- 5-inch drone propeller for the rotors that turn anticlockwise seen from above. 4,000 a year.
- Datum: the hub's underside, z up the axis.
- Stands on a 12 mm hub. Shaft: ground to 4.98 mm up to z 6, M5 thread above that.
- A lock nut with an 11.8 mm flange clamps it at z 8.
- Swept diameter 127 mm; the next propeller's axis is 142 mm away.
- Drive: 0.125 N m at 21,500 rpm standing, up to 26,000 rpm in flight. About 8.8 N of thrust is wanted.
- It hits grass and branches weekly, and should bend before it breaks.
- The maker's moulds don't fill walls under 1 mm.

Weekly strikes call for a tough plastic, and polycarbonate bends a long way before it breaks. Moulding gives the twisted blades directly.

There are three blades, with a chord of 22 mm at radius 29 that narrows to 6.7 at the tip. The tip stands at 15°, a pitch of 4.1 inches. A thinner blade would pull better, but the mould's limit keeps the middle of the section about 1.1 to 1.3 mm thick from radius 21 outward. Only the rounded nose and the tapered tail run thinner. Each root blends into the hub with a 1 mm radius, because polycarbonate cracks from sharp corners. For the same reason the trailing edge runs on whole to the tip: notches in it, even 0.6 mm deep, would end in sharp corners, where a strike can start a crack and snap the blade before it bends.

The hub is 13.5 mm across and 8 high, with 1° of draft. Three pockets from below leave walls of 1.2 to 1.5 mm above the bore's bevel, against sinks. The bore is 5.0 mm only from z 2.5 to 5.5, on the shaft's ground part, and widens to 5.1 towards both ends.

The part in FreeCAD (millimetres):

```python
"""Propeller CCW."""

import math
import FreeCAD as App
import Part
from FreeCAD import Vector

SIDES = (1, -1)
SHAFT_D = 5
PROP_HUB_D, PROP_HUB_H, PROP_DRAFT, BLADES = 13.5, 8, 1, 3
ROOT_R = 1  # each blade blends into the hub all round, since polycarbonate cracks at a sharp corner
PROP_BORE, PROP_LAND, PROP_MOUTH, PROP_LEAD = SHAFT_D, (2.5, 5.5), 5.1, 0.4  # standard 5 mm hub: its reamed land is a push fit on the shaft's ground seat
POCKET_R, POCKET_W, POCKET_ARC, POCKET_DEPTH = 4.5, 1.5, 70, 6  # coring of the hub from below
BLADE = [(4, 3.4, -3.3, 6.4, 1.4, 2.8, 1.8, 0), (8.5, 4.4, -4.1, 6.8, 1, 2.2, 1.8, 0.2), (14, 6.9, -6.7, 7.1, 0.8, 1.6, 1.8, 0.5),
         (21, 9.1, -9.6, 7.3, 0.7, 1.35, 1.8, 0.8), (29, 9.8, -11, 7.3, 0.7, 1.25, 1.8, 0.9), (38, 9.1, -10, 7.1, 0.9, 1.25, 1.7, 0.8),
         (47, 7.5, -7.9, 6.6, 1.5, 1.25, 1.4, 0.6), (55.5, 5.5, -5.7, 5.9, 2.5, 1.2, 1, 0.4), (63.4, 3.2, -3.3, 5.2, 3.5, 1.15, 0.6, 0.2)]
NOSE_L, NOSE_FULL, NOSE_LAND, TRAILING_LAND = 0.8, 1.2, 0.15, 0.3  # the mould parts at the lands
AEROFOIL = [(0.2, 0.9), (0.5, 1.5), (0.8, 0.9)]  # poles between nose and tail: share of the chord and of the camber
RIB_W, RIB_H, CUFF_R, RIB_END, PIN_MARK = 0.5, 0.15, 19.5, 61, (13, 2.3)
Z_AXIS = Vector(0, 0, 1)


def half_section(points):
    """Radius and height of a turned piece, ready to revolve about z."""
    corners = [Vector(r, 0, z) for r, z in points]
    return Part.Face(Part.makePolygon(corners + corners[:1]))


def slot_arc(radius, start, size, width, z=0):
    """Wire of a round-ended slot along an arc about z."""
    def polar(r, angle):
        a = math.radians(angle)
        return Vector(r * math.cos(a), r * math.sin(a), z)

    end, middle, half = start + size, start + size / 2, width / 2
    inner, outer = radius - half, radius + half
    start_tip = polar(radius, start) + Vector(math.sin(math.radians(start)), -math.cos(math.radians(start)), 0) * half
    end_tip = polar(radius, end) + Vector(-math.sin(math.radians(end)), math.cos(math.radians(end)), 0) * half
    arcs = [Part.Arc(polar(outer, start), polar(outer, middle), polar(outer, end)),
            Part.Arc(polar(outer, end), end_tip, polar(inner, end)),
            Part.Arc(polar(inner, end), polar(inner, middle), polar(inner, start)),
            Part.Arc(polar(inner, start), start_tip, polar(outer, start))]
    return Part.Wire([arc.toShape() for arc in arcs])


def unify(shape):
    """Merge faces and edges that lie on the same geometry, cones included."""
    tool = Part.ShapeUpgrade.UnifySameDomain(shape)
    tool.build()
    return tool.shape()


def blade_poles(row, side):
    """Poles of a blade's upper (1) or lower (-1) face, from trailing to leading edge."""
    x, lead_y, trail_y, lead_z, trail_z, thickness, tail, camber = row
    end = NOSE_L / (lead_y - trail_y)
    body = [(chord, arch, thickness) for chord, arch in ((end, 4 * end), *AEROFOIL, (1 - end, 4 * end))]
    poles = [(0, 0, NOSE_LAND), (0, 0, NOSE_FULL * thickness), *body, (1, 0, tail), (1, 0, TRAILING_LAND)]
    return [Vector(x, lead_y + (trail_y - lead_y) * chord, lead_z + (trail_z - lead_z) * chord + arch * camber + side * height / 2)
            for chord, arch, height in reversed(poles)]


def bezier(poles):
    curve = Part.BezierCurve()
    curve.setPoles(poles)
    return curve.toShape()


def aerofoil(row):
    upper, lower = (blade_poles(row, side) for side in SIDES)
    return Part.Wire([
        bezier(lower),
        Part.LineSegment(lower[-1], upper[-1]).toShape(),
        bezier(upper[::-1]),
        Part.LineSegment(upper[0], lower[0]).toShape(),
    ])


def make_blade():
    """Along +x, leading toward +y, with a cuff line, a spine and a ring. The trailing edge stays whole, since a notch would start a crack."""
    mark_r, mark_size = PIN_MARK
    height = 2 * PROP_HUB_H
    skin = Part.makeLoft([aerofoil(row) for row in BLADE], True, False, False, 8)
    cuff = Part.Face(slot_arc(CUFF_R, -24, 47, RIB_W)).extrude(Vector(0, 0, height))
    spine = Part.makeBox(RIB_END - CUFF_R, RIB_W, height, Vector(CUFF_R, -RIB_W / 2, 0))
    mark = Vector(mark_r, 0, 0)
    ring = Part.makeCylinder(mark_size + RIB_W / 2, height, mark).cut(Part.makeCylinder(mark_size - RIB_W / 2, height, mark))
    raised = skin.translated(Vector(0, 0, RIB_H))
    lines = cuff.fuse(spine).removeSplitter().common(raised)
    return skin.multiFuse([lines, ring.common(raised)])


def hub_profile():
    lean = PROP_HUB_H * math.tan(math.radians(PROP_DRAFT))
    return [(PROP_HUB_D / 2, 0), (PROP_HUB_D / 2 - lean, PROP_HUB_H)]


def hub_pocket():
    lean = POCKET_DEPTH * math.tan(math.radians(PROP_DRAFT))
    return Part.makeLoft([slot_arc(POCKET_R, 180 / BLADES - POCKET_ARC / 2, POCKET_ARC, width, z)
                          for z, width in ((0, POCKET_W), (POCKET_DEPTH, POCKET_W - 2 * lean))], True)


def is_root(edge):
    """Whether an edge runs where a blade meets the hub's drafted side."""
    slope = math.tan(math.radians(PROP_DRAFT))
    return all(0.01 < v.Z < PROP_HUB_H - 0.01 and abs(math.hypot(v.X, v.Y) + v.Z * slope - PROP_HUB_D / 2) < 0.01
               for v in edge.Vertexes)


def around(shape):
    """One copy of a shape for each blade."""
    return [shape.rotated(Vector(0, 0, 0), Z_AXIS, i * 360 / BLADES) for i in range(BLADES)]


def make_propeller_ccw():
    blade, pocket, mouth = make_blade(), hub_pocket(), PROP_MOUTH / 2
    bore = [(mouth, PROP_HUB_H), *((PROP_BORE / 2, z) for z in reversed(PROP_LAND)), (mouth, PROP_LEAD), (mouth + PROP_LEAD, 0)]
    hub = half_section(hub_profile() + bore).revolve(Vector(0, 0, 0), Z_AXIS, 360)
    p = unify(hub.multiFuse(around(blade)))
    p = p.makeFillet(ROOT_R, [e for e in p.Edges if is_root(e)])
    return unify(p.cut(around(pocket)))


result = make_propeller_ccw()
Part.show(result)
```
